Four of these in each robot, 120 a year, end the roll of its end axles. Each stands out from a hull end plate of 9.5 mm aluminium 5083 and carries a bought polyurethane buffer, 24 mm bore, 30 mm outside and 30 mm long, whose near end is 4 mm off the plate. The axle's box strikes the buffer between 13 and 34 mm from the plate with up to 5 kN, outdoors, in mud and rain.

Bending at the root decides this peg. The blow's middle is 23.5 mm from the plate, and a 24 mm round has a section modulus of 1,357 mm³, so 5,000 × 23.5 / 1,357 = 87 MPa. Welded 5083 yields at about 125 MPa, so a solid peg that just fills the buffer's bore is enough, and it matches the plate for welding.

The peg ends level with the buffer, 34 mm out. The bare 4 mm at its root leaves room for the weld. Behind the shoulder an 18 mm spigot enters the plate, which places the peg without a fixture and keeps it square; it stops 1 mm short of the plate's inner face. The ends have 1 mm chamfers, one to start the spigot and one to start the buffer.

It is turned from bar in two chuckings.

The model, in CadQuery:

```python
"""Stop peg."""

import cadquery as cq

T95 = 9.53
STOP_SPAN = (4, 34)
PEG_D = 24
PEG_SPIGOT = 18

peg = (
    cq.Workplane("XY")
    .circle(PEG_D / 2)
    .extrude(STOP_SPAN[1])
    .faces("<Z")
    .workplane()
    .circle(PEG_SPIGOT / 2)
    .extrude(T95 - 1)
    .faces("<Z or >Z")
    .edges()
    .chamfer(1)
)

result = peg
```
